Carries a servo motor's rotor and drives the customer's pulley. Stations are from the flange face, positive toward the pulley.

- Pulley: 19 h6 up to 35; keyway 6 wide, 3.5 deep, 25 long, open at the end; M5 thread. The pulley must stop ahead of the spigot, which ends at 3.
- Oil seal, nominal bore 20: -1 to 3, fitted from the pulley end once the shaft is in.
- Front bearing 20 x 42 x 12: -3.5 to -15.5, fitted from the pulley end.
- Rotor core and its end plates, bore 22, with a tab 3.9 wide whose face lies 10.3 from the axis: -16.5 to -58.4. A plain disc of the same bore follows to -68.4.
- Rear bearing 15 x 35 x 11: -73 to -84, held both ways.
- Encoder hub: bore 9, 7 deep, seated at -89, held by an M4 screw.
- Encoder body, which stands still: hole 14 round the shaft, -87 to -91.
- 9.54 N m; 392 N across at 17.5; 150 N along; 6,500 rpm.
- 20,000 a year.

Bending under the front bearing is 392 x 27 = 10.6 N m, only 13.5 MPa at 20 diameter, so the fits set the sizes. The shaft is turned from tempered 42CrMo4 bar, and the seats are ground between centres so that they run true to each other. The sinks at both ends, 6.4 and 5 across, are cut at 60 degrees like the grinder's centres, which would touch only an edge of a 90 degree sink. This leaves the centres cones 1.2 and 0.9 deep ahead of the threads.

Diameters fall toward both ends from a collar of 25, only 1 thick, which stops the front bearing on one side and the rotor on the other. The seal's track is 19.9, so the bearing slides over it without scratching it. It ends at station 4 in a shoulder 0.45 high for the pulley. The shoulder's edge is sharp and would cut the seal's lip, so the seal must go on over a thin tapered sleeve that covers keyway and edge.

At 6,500 rpm the track runs at 6.8 m/s under the lip, which calls for 55 HRC. Tempered bar has only about 30 and would wear, so the track is induction-hardened to 55 HRC from -1 to 3 before grinding, and stays hard at least 0.3 deep after it. The keyway begins only at 10, and the heat must stay clear of it, as its corners could crack.

The core's seat is knurled to 22.08 and grips the 22 bores. A groove 4 wide along it guides the tabs. The rear bearing lies between a shoulder of 19 and a circlip groove. The encoder's pilot is 8.98 and 6.5 long, so the hub seats on the 13 shoulder and not on the pilot's end.

The part in FreeCAD (millimetres):

```python
"""Shaft."""

import FreeCAD as App
import Part
from FreeCAD import Vector
from math import radians, tan

SPIGOT_H = 3
SHAFT_D, SHAFT_END, END_CHAMFER = 19, 35, 1
HUB_STOP, HUB_STOP_R = 4, 0.4  # the shoulder that keeps a pulley off spigot and seal
KEY_W, KEY_DEPTH, KEY_L = 6, 3.5, 25
END_THREAD, END_SINK = 5, 6.4
END_THREAD_L, HUB_SINK = 12, 5
HOUSING_L = 72
STOCK = 0.5  # length of the lead-in to the front journal, and depth of the one to the core's seat
LEAD_IN = 0.4
SEAL = (20, 30, 4)
SEAL_TRACK = 19.9  # induction-hardened to 55 HRC under the seal, at least 0.3 deep after grinding
FRONT_BEARING, REAR_BEARING = (20, 42, 12), (15, 35, 11)  # 6004 and 6202
SHAFT_CLIP, CLIP_MARGIN = (14.3, 1), 1.2  # groove and thickness, DIN 471
WASHER_ROOM = 1.7
SHEET = 0.35
SHEETS = 114
STACK = SHEET * SHEETS
CORE_BORE = 22
CORE_KEYWAY = (4, 10.2)
PLATE_T = 1
DISC_T = 10
COLLAR_D, SHOULDER_D, NECK_D, KNURL_GRIP, JOURNAL_GRIP = 25, 19, 13, 0.08, 0.01
HUB_BORE, HUB_BORE_L, HUB_PLAY = 9, 7, 0.02
SEAL_SHOULDER = (28, 0.8)
PITCH = {2: 0.4, 3: 0.5, 4: 0.7, 5: 0.8}
HUB_THREAD_L = 9
Z_SEAL = SPIGOT_H - SEAL[2]
Z_WASHER_FLOOR = Z_SEAL - SEAL_SHOULDER[1]
Z_FRONT_BEARING = Z_WASHER_FLOOR - WASHER_ROOM
Z_FRONT_BOSS = Z_FRONT_BEARING - FRONT_BEARING[2]
Z_STACK = -17.5
Z_STACK_END = Z_STACK - STACK
Z_DISC_END = Z_STACK_END - PLATE_T - DISC_T
Z_SHIELD = -HOUSING_L
Z_REAR_BEARING = Z_SHIELD - 1
Z_REAR_FLOOR = Z_REAR_BEARING - REAR_BEARING[2]
Z_ENCODER = -89
Z_HUB = Z_ENCODER


def slope(angle):
    return tan(radians(angle))


def half_section(points):
    """The face that a round piece or a turned cut is revolved from; points are (radius, z)."""
    corners = [Vector(r, 0, z) for r, z in points]
    return Part.Face(Part.makePolygon(corners + corners[:1]))


def drill_depth(d, thread_l):
    return thread_l + 2 * PITCH[d]


def tapped_hole(d, thread_l):
    """A blind thread going down from z = 0, with its tap drill's run-on and point."""
    core, depth = (d - PITCH[d]) / 2, drill_depth(d, thread_l)
    section = half_section([(0, 0), (d / 2, 0), (d / 2, -thread_l), (core, -thread_l), (core, -depth), (0, -depth - core * slope(20))])
    return section.revolve(Vector(0, 0, 0), Vector(0, 0, 1), 360)


FRONT_JOURNAL, REAR_JOURNAL = FRONT_BEARING[0] + JOURNAL_GRIP, REAR_BEARING[0] + JOURNAL_GRIP
CORE_SEAT = CORE_BORE + KNURL_GRIP
Z_COLLAR_END = Z_STACK + PLATE_T
Z_SHAFT_END = Z_HUB - HUB_BORE_L + 0.5
Z_TRACK_END = Z_FRONT_BEARING + 1.5
SHAFT_CLIP_GROOVE = SHAFT_CLIP[1] + 0.1
Z_JOURNAL_END = Z_REAR_FLOOR - SHAFT_CLIP_GROOVE - CLIP_MARGIN
HUB_PILOT = HUB_BORE - HUB_PLAY


def shaft_front(stock=0):
    """From the shaft's end to the collar; stock is left for the grinder."""
    end, track, journal = SHAFT_D / 2 + stock, SEAL_TRACK / 2 + stock, FRONT_JOURNAL / 2 + stock
    return [(SHAFT_D / 2 - END_CHAMFER, SHAFT_END), (end, SHAFT_END - END_CHAMFER - stock), (end, HUB_STOP), (track, HUB_STOP), (track, Z_TRACK_END),
            (journal, Z_TRACK_END - STOCK), (journal, Z_FRONT_BOSS), (COLLAR_D / 2, Z_FRONT_BOSS)]


def shaft_rear(stock=0):
    """From the encoder's pilot to the collar."""
    pilot, journal = HUB_PILOT / 2 + stock, REAR_JOURNAL / 2 + stock
    return [(HUB_PILOT / 2 - LEAD_IN, Z_SHAFT_END), (pilot, Z_SHAFT_END + LEAD_IN + stock), (pilot, Z_HUB), (NECK_D / 2, Z_HUB), (NECK_D / 2, Z_JOURNAL_END),
            (REAR_JOURNAL / 2 - LEAD_IN, Z_JOURNAL_END), (journal, Z_JOURNAL_END + LEAD_IN + stock), (journal, Z_REAR_BEARING), (SHOULDER_D / 2, Z_REAR_BEARING),
            (SHOULDER_D / 2, Z_DISC_END - 1), (CORE_SEAT / 2 - STOCK, Z_DISC_END - 1), (CORE_SEAT / 2, Z_DISC_END), (CORE_SEAT / 2, Z_COLLAR_END), (COLLAR_D / 2, Z_COLLAR_END)]


end_thread, hub_thread = tapped_hole(END_THREAD, END_THREAD_L), tapped_hole(4, HUB_THREAD_L)

section = half_section([(0, SHAFT_END), *shaft_front(), *shaft_rear()[::-1], (0, Z_SHAFT_END)])
shaft = section.revolve(Vector(0, 0, 0), Vector(0, 0, 1), 360)
stop_edges = [e for e in shaft.Edges
              if isinstance(e.Curve, Part.Circle)
              and abs(e.CenterOfMass.z - HUB_STOP) < 0.01
              and abs(e.Curve.Radius - SHAFT_D / 2) < 0.01]
shaft = shaft.makeFillet(HUB_STOP_R, stop_edges)

groove_base = Vector(0, 0, Z_REAR_FLOOR - SHAFT_CLIP_GROOVE)
clip_groove = Part.makeCylinder(COLLAR_D / 2, SHAFT_CLIP_GROOVE, groove_base)
clip_groove = clip_groove.cut(Part.makeCylinder(SHAFT_CLIP[0] / 2, SHAFT_CLIP_GROOVE, groove_base))
shaft = shaft.cut(clip_groove)

core_keyway = Part.makeBox(COLLAR_D / 2, CORE_KEYWAY[0], Z_FRONT_BOSS - Z_REAR_BEARING,
                           Vector(-CORE_KEYWAY[1] - COLLAR_D / 2, -CORE_KEYWAY[0] / 2, Z_REAR_BEARING))
shaft = shaft.cut(core_keyway)

# the key's slot is open at the shaft's end and runs 1 mm out of the shaft
key_x, key_r = KEY_DEPTH - SHAFT_D / 2, KEY_W / 2
key_z = SHAFT_END - KEY_L + key_r
key_start, key_end = Vector(key_x, -key_r, key_z), Vector(key_x, key_r, key_z)
key_round = Part.Arc(key_start, Vector(key_x, 0, key_z - key_r), key_end).toShape()
key_sides = Part.makePolygon([key_end, Vector(key_x, key_r, SHAFT_END + 1), Vector(key_x, -key_r, SHAFT_END + 1), key_start])
key_slot = Part.Face(Part.Wire([key_round] + key_sides.Edges)).extrude(Vector(-KEY_DEPTH - 1, 0, 0))
shaft = shaft.cut(key_slot)

# both sinks are 60 degrees, for the grinder's centres
end_sink_h = END_SINK / 2 / slope(30)
shaft = shaft.cut(end_thread.translated(Vector(0, 0, SHAFT_END)))
shaft = shaft.cut(Part.makeCone(0, END_SINK / 2, end_sink_h, Vector(0, 0, SHAFT_END - end_sink_h)))

hub_sink_h = HUB_SINK / 2 / slope(30)
hub_thread = hub_thread.rotated(Vector(0, 0, 0), Vector(1, 0, 0), 180)
shaft = shaft.cut(hub_thread.translated(Vector(0, 0, Z_SHAFT_END)))
shaft = shaft.cut(Part.makeCone(HUB_SINK / 2, 0, hub_sink_h, Vector(0, 0, Z_SHAFT_END)))

result = shaft
Part.show(result)
```
